Please design a robot's left hand. It only points and greets; it grips nothing and has no moving fingers, but it should read clearly as a hand with four fingers and a thumb.

It hangs under a 3 mm metal wrist plate, 55.5 x 71 with 22 mm corners. The datum is the middle of the plate's underside, with x outward from the robot and y rearward. The plate has two 4.5 mm holes, at (-17.25, 14) and (-13.25, -22), reached from above.

Visitors will take it by the hand. The worst case is 150 N pulled outward at the knuckles, 25 mm below the plate. Keep it light, since the arm's motor lifts it at more than 400 mm from the shoulder. Edges must be safe for children. We need 500 left hands a year.

Light and hand-shaped means hollow. I mould it in ABS with a 2 mm wall, as a glove open at the wrist. The core has to come out through that opening, so the fingers hang straight and every section tapers towards the tips. Curled fingers would lock the core in. The longest finger ends 125 mm below the plate.

The rim is 56.5 x 72, at most 0.5 mm past the plate's edge, and bears on its underside. Two bosses, 8 mm across, run down from the rim into the palm and take M4 brass inserts in 5 mm seats. They are cored on below the inserts to avoid thick sections.

The outward pull tips the hand about its outer rim with 150 x 25 = 3750 N mm. The screws lie about 43 mm from that edge, so together they carry some 86 N, which the inserts hold easily.

Alone, the bosses would be too weak for the same pull. They would stand free for some 40 mm between the rim and the palm's floor, and the 150 N goes through them sideways: 150 x 22 / 36 = 92 N in the one at y = 14. With both ends held stiffly, that would bend it with 92 x 40 / 2 = 1840 N mm, or 28 MPa on the 65 mm³ at its foot. If one end gave, it would come near twice that, and ABS yields at about 40 MPa. So each boss has a rib, 1.2 mm thick at the rim and 2 mm at its foot, that joins it over its whole height to the palm's wall on the robot's side. With 20 mm of that wall the section reaches some 150 mm³, and even 92 x 40 = 3680 N mm then makes only 25 MPa.

At the palm's lower edge, beside the thumb, the surface slopes in so steeply that a core set back only 2 mm level would leave about 1 mm of wall. So the core also stands 1.2 mm higher, which sets it back nearly 4 mm there and keeps 2 mm of wall. The four fingers and the thumb narrow to some 5 mm at their ends. Sharp edges there wouldn't be safe for children, so they have a 1.5 mm radius.

The model, in CadQuery:

```python
"""Left hand. Origin on the floor under the robot's middle; the middle of the wrist plate's underside is at (219.25, 0, 687)."""

import math
import cadquery as cq

KNUCKLE_Z = 662
PALM = [(687, 191, 247.5, -36, 36, 2.8), (670, 191.5, 247, -35.5, 35.5, 2.8), (654, 192.4, 246.4, -34.7, 34.7, 2.8), (643, 198, 244, -32, 32, 2.8), (636, 208, 238, -27, 27, 2.8)]
FINGERS = [(-24.6, 238, 568), (-8.2, 245.3, 562), (8.2, 245.3, 566), (24.6, 238, 578)]  # middle, back of the knuckle, height of the tip
THUMB = [(KNUCKLE_Z, 192.6, 211, -15, 5, 2.2), (635, 193.2, 207.5, -14.4, 4.4, 2.2), (600, 194, 205.5, -13.5, 3.5, 2.2), (583, 194.5, 204, -12, 2, 2.2),
         (576, 196.5, 201.5, -8.5, -1.5, 2.2)]
WRIST_Z = PALM[0][0]
HAND_BOSSES = [(202, 14), (206, -22)]
CORE_LIFT = 1.2  # the core stands this much higher, which keeps the wall 2 thick where the palm slopes in
TIP_R = 1.5  # safe for children


def tan(degrees):
    return math.tan(math.radians(degrees))


def blend(rows):
    """A fair curve through the rows that doesn't overshoot them: gives the row at u, from 0 to 1."""
    steps = [math.hypot(b[0] - a[0], max(abs(q - p) for p, q in zip(a[1:4], b[1:4]))) for a, b in zip(rows, rows[1:])]
    rates = [[(q - p) / h for p, q in zip(a, b)] for a, b, h in zip(rows, rows[1:], steps)]
    slopes = [rates[0], *([2 * p * q / (p + q) if p * q > 0 else 0 for p, q in zip(a, b)] for a, b in zip(rates, rates[1:])), rates[-1]]

    def row(u):
        s, k = u * sum(steps), 0
        while k < len(steps) - 1 and s > steps[k]:
            s, k = s - steps[k], k + 1
        t, h = s / steps[k], steps[k]
        return [(1 + 2 * t) * (1 - t) ** 2 * a + t * (1 - t) ** 2 * h * p + t * t * (3 - 2 * t) * b + t * t * (t - 1) * h * q
                for a, b, p, q in zip(rows[k], rows[k + 1], slopes[k], slopes[k + 1])]
    return row


def where(rising, value):
    """The place from 0 to 1 at which a rising function has this value."""
    low, high = 0, 1
    for _ in range(40):
        mid = (low + high) / 2
        low, high = (mid, high) if rising(mid) < value else (low, mid)
    return low


def oval(angle, n):
    c, s = math.cos(angle), math.sin(angle)
    r = (abs(c) ** n + abs(s) ** n) ** (-1 / n)
    return c * r, s * r


def lump(rows, wall, count, short=0, r=0):
    """A closed loft through level rows (z, x0, x1, y0, y1, fullness), wall smaller all round; it stops short of the last row, with radius r round its end."""
    row, sections = blend(rows), []

    def above(h):
        return where(lambda u: -abs(row(u)[0] - rows[-1][0]), -h)
    end = above(short + r)
    places = [(end * i / count * (2 - i / count if r else 1), wall) for i in range(count + 1)]  # they crowd toward a rounded end
    if r:
        places += [(above(short + r - r * math.sin(a)), wall + r - r * math.cos(a)) for a in (k * math.pi / 12 for k in range(1, 7))]
    for u, inset in places:
        z, x0, x1, y0, y1, n = row(u)
        ring = [cq.Vector((x0 + x1) / 2 + c * ((x1 - x0) / 2 - inset), (y0 + y1) / 2 + s * ((y1 - y0) / 2 - inset), z)
                for c, s in (oval(k * math.pi / 12, n) for k in range(24))]
        sections.append(cq.Wire.assembleEdges([cq.Edge.makeSpline(ring, periodic=True, parameters=list(range(25)))]))
    return cq.Solid.makeLoft(sections)


def pin(at, way, d, length, draft=1):
    """A moulded boss, or with negative draft a cored hole, d across where it starts."""
    return cq.Solid.makeCone(d / 2, d / 2 + length * tan(draft), length, cq.Vector(at), cq.Vector(way))


def insert_hole(at, way, screw, depth):
    """The seat of a heat-set insert, cored on down its boss."""
    seat = 2 * screw - 1.5
    hole = cq.Workplane(obj=cq.Solid.makeCylinder(screw / 2 + 0.5, seat, cq.Vector(at), cq.Vector(way)))
    return hole.union(pin(cq.Vector(at) + cq.Vector(way) * seat, way, screw + 1, depth - seat, -1))


def rib(at):
    """Joins a boss to the palm's wall on the robot's side; 1.2 thick at the rim, with draft."""
    top, foot = 0.6, 0.6 + 52 * tan(0.5)
    return cq.Workplane("YZ", origin=at).polyline([(-top, 0), (-foot, -52), (foot, -52), (top, 0)]).close().extrude(-15)


def hand_form(wall):
    """Palm, four fingers and thumb, all tapering from the wrist so that the core draws like a hand from a glove."""
    fingers = [[(KNUCKLE_Z, 214.5, back, y - 8, y + 8, 2.2), (630, 215.3, back - 1.2, y - 7.4, y + 7.4, 2.2), (tip + 30, 216.1, back - 5, y - 6.8, y + 6.8, 2.2),
                (tip + 9, 216.9, 231, y - 6, y + 6, 2.1), (tip, 219, 224, y - 2.5, y + 2.5, 2)] for y, back, tip in FINGERS]
    form = cq.Workplane()
    for rows in (PALM, *fingers, THUMB):
        form = form.union(lump(rows, wall, 16, 0.9 * wall, 0 if wall or rows is PALM else TIP_R))  # with its lift, the core ends 3 above the tips
    return form


feet = [(x, y, WRIST_Z) for x, y in HAND_BOSSES]

core = hand_form(2)
for at in feet:
    core = core.cut(pin(at, (0, 0, -1), 8, 52, 0.6)).cut(rib(at))

glove = hand_form(0).cut(core.translate((0, 0, CORE_LIFT)))
for at in feet:
    glove = glove.cut(insert_hole(at, (0, 0, -1), 4, 42))

result = glove
```
